- A pair of these joins a lift actuator's rod to a channel-shaped lift link, open downward.
- Datum: the rod's eye; x forward along the link, y up from it.
- Rod: eye 20 mm wide on a 12.7 mm pin. It is flattened for 25 mm from the eye, and 28 mm round beyond.
- Link: underside of its web at y = 72; its side walls are 76 mm apart inside.
- The link's rear pivot tube, 30 mm outside, crosses at x = −120, y = 42.
- Thrust: 12 kN on the pair, pointing backward and 18° to 35° upward as the link swings.
- The pin must turn freely after the link is finished.
- Outdoor use, 200 a year.

Seen from the eye, the rear pivot tube lies 19° above the link's line, and the thrust points 18° to 35° above it. A plate that runs straight from eye to tube therefore works mostly in compression, and the link's thin web is spared.

I cut it from 6 mm S355. One lug takes 6 kN, so the pin bears on it with 6000 / (12.7 × 6) = 79 MPa. The upper edge lies along the web for 150 mm, for a long weld, and a 30.3 mm hole goes round the tube.

Round the eye the outline keeps within about 19 mm towards the rod, inside its flattened length. The pin hole is 12.8 mm and is drilled through both lugs in line after welding, because the heat would pull two finished holes apart. The pin then has 0.1 mm of play. Paint only 0.06 mm thick would take 0.12 mm off the hole and jam it, so the hole is plugged while the link is painted, and greased before the pin goes in.

CAD program (OpenSCAD, mm):

```openscad
// Link lug.

$fn = 96;

PLATE = 4;
THICK = 6;
LINK_L = 450;
PIVOT_TUBE_D = 30;
LINK_TOP = 34;
ACTUATOR_EYE = [330, -42];

eps = 0.01;

function unit(v) = v / norm(v);

// The points of corner p, rounded by r, between its neighbours before and after.
function rounded(before, p, after, r) =
    let (
        a = unit(before - p),
        b = unit(after - p),
        half = acos(a * b) / 2,
        centre = p + unit(a + b) * r / sin(half),
        start = p + a * r / tan(half) - centre,
        from = atan2(start.y, start.x),
        sweep = sign(a.y * b.x - a.x * b.y) * (180 - 2 * half),
        steps = ceil($fn * abs(sweep) / 360)
    )
    [for (i = [0 : steps]) centre + r * [cos(from + sweep * i / steps), sin(from + sweep * i / steps)]];

// A face through corners [x, y], or [x, y, radius] where one is rounded.
module outline(corners) {
    n = len(corners);
    points = [for (c = corners) [c.x, c.y]];
    polygon([
        for (k = [0 : n - 1])
            each len(corners[k]) > 2
                ? rounded(points[(k + n - 1) % n], points[k], points[(k + 1) % n], corners[k][2])
                : [points[k]]
    ]);
}

ACTUATOR_HOLE = 12.8;

// Leads the actuator's thrust straight to the upper link's rear tube; origin on the rod's eye.
module link_lug() {
    tube = [ACTUATOR_EYE.x - LINK_L, -ACTUATOR_EYE.y];
    web = LINK_TOP - PLATE - ACTUATOR_EYE.y;

    difference() {
        linear_extrude(THICK)
            outline([
                [30, web],
                [tube.x, web],
                [tube.x - 22, web - 12, 8],
                [tube.x - 22, tube.y - 22, 20],
                [-8, -17, 16],
                [16, -17, 14]
            ]);
        translate([0, 0, -eps])
            cylinder(h = THICK + 2 * eps, d = ACTUATOR_HOLE);
        translate([tube.x, tube.y, -eps])
            cylinder(h = THICK + 2 * eps, r = PIVOT_TUBE_D / 2 + 0.15);
    }
}

link_lug();
```
